- The fixed upright of a lift. A mast slides on it and carries a robot arm.
- Datum: column axis; heights from the shop floor. It stands on a sole at 240.4 and ends at 1,200 mm.
- Rails: on 14 mm bars on the two y sides, seats at y = ±89, from 280 mm up.
- Inside stands the lift cylinder. Its gear case reaches x = −50 to +136 and y = ±50. The motor's plug, at x = 92 and 534 mm high, must be reached by hand from the +x side.
- Small parts to hold:
  - +y side: M4 pairs at x = 40 and 60, heights 316 and 1,166
  - −y side: M4 at x = 115, heights 340 and 480
  - −x side: M6 at y = 40, heights 1,080 and 1,120
  - +x side: M6 at y = 36, heights 700 and 1,100, and at y = −30, height 680
- Load: 1.8 kN m of tilting in any direction and 2,250 N m of twist at peak, with the carriages up to 1,146 mm high.
- Indoors, behind covers that let in some dust and drips; 200 a year.

Stiffness matters more than strength here, and the cylinder has to fit inside, so a closed tube is the natural form. I saw it from S235 box tube, 300 x 150 x 8.

The gear case reaches 136 mm to one side, and the tube leaves 142 mm. The 150 mm width puts the rail bars' seats at ±89.

Bending the weak way, the section has I = 26.5 million mm⁴. With the lift up, 1.8 kN m tilts the top by about 0.25 mm per metre. Stress beside the service window is 1.8 million / 346,000 = 5 MPa from tilting. Twist counts for more there, because the window opens the tube. It pushes the two long walls opposite ways with 2,250,000 / 142 = 15,800 N each, and they bend over half the window's height: 15,800 x 188 / 120,000 = about 25 MPa. Both together are still far below the 235 MPa at which the steel yields.

That window is 96 x 376 mm with 12 mm corners, from 262 to 638 mm high, so a hand and the cable's bend both fit above the plug. All small threads are tapped straight through the 8 mm wall, which needs no nuts inside.

The part in CadQuery (millimetres):

```python
"""Column."""

import cadquery as cq

BEAM_H = 100
FOOT_GAP = 15
BEAM_TOP = FOOT_GAP + BEAM_H
DECK_T = 6.35
GIRDER = 100
DECK_Z = BEAM_TOP + GIRDER + DECK_T
STROKE = 600
COLUMN_L, COLUMN_W, COLUMN_WALL, COLUMN_R, COLUMN_TOP = 300, 150, 8, 16, 1200
WINDOW_Z, WINDOW_W, WINDOW_H, WINDOW_R = 450, 96, 376, 12  # the servo motor's plug is reached through it
CLAMP_Z = (700, 1100)
CLAMP_Y = 36
COLUMN_EARTH = (-30, 680)
CLIP_X = 115
CLIP_Z = (340, 480)
SOLE_T = 19.05
COLUMN_Z = DECK_Z + SOLE_T
BLOCK_STEEL = 70
BLOCK_Z = (336, 546)
CHAIN_R = 75
CHAIN_Z = 1100
CHAIN_SCREWS = 40
CHAIN_EYE = 35
SWITCH_X = 50
SWITCH_SCREWS = 20
SWITCH_EARLY = 15
SWITCH_Z = (BLOCK_Z[0] - BLOCK_STEEL / 2 + SWITCH_EARLY, BLOCK_Z[1] + BLOCK_STEEL / 2 + STROKE - SWITCH_EARLY)


def rounded(w, h, r):
    return cq.Sketch().rect(w, h).vertices().fillet(r)


def pair(pitch):
    return (-pitch / 2, pitch / 2)


def switch_threads():
    return [(SWITCH_X + dx, z) for z in SWITCH_Z for dx in pair(SWITCH_SCREWS)]


def clip_places():
    return [(CLIP_X, z) for z in CLIP_Z]


def chain_threads():
    return [(CHAIN_R - CHAIN_EYE, CHAIN_Z + dz) for dz in pair(CHAIN_SCREWS)]


def back_threads():
    return [(CLAMP_Y, z) for z in CLAMP_Z] + [COLUMN_EARTH]


def make_column():
    base = cq.Workplane("XY", origin=(0, 0, COLUMN_Z))
    height = COLUMN_TOP - COLUMN_Z
    bore = base.placeSketch(
        rounded(COLUMN_L - 2 * COLUMN_WALL, COLUMN_W - 2 * COLUMN_WALL, COLUMN_R - COLUMN_WALL)
    ).extrude(height)
    column = base.placeSketch(rounded(COLUMN_L, COLUMN_W, COLUMN_R)).extrude(height).cut(bore)

    switch_side = cq.Workplane("XZ", origin=(0, COLUMN_W / 2, 0))
    clip_side = cq.Workplane("XZ", origin=(0, -COLUMN_W / 2, 0))
    chain_side = cq.Workplane("YZ", origin=(-COLUMN_L / 2, 0, 0))
    back = cq.Workplane("YZ", origin=(COLUMN_L / 2, 0, 0))

    return (
        column
        .cut(switch_side.pushPoints(switch_threads()).circle(4 / 2).extrude(COLUMN_WALL))
        .cut(clip_side.pushPoints(clip_places()).circle(4 / 2).extrude(-COLUMN_WALL))
        .cut(chain_side.pushPoints(chain_threads()).circle(6 / 2).extrude(COLUMN_WALL))
        .cut(back.pushPoints(back_threads()).circle(6 / 2).extrude(-COLUMN_WALL))
        .cut(
            back.center(0, WINDOW_Z)
            .rect(WINDOW_W, WINDOW_H)
            .extrude(-COLUMN_WALL)
            .edges("|X")
            .fillet(WINDOW_R)
        )
    )


result = make_column()
```
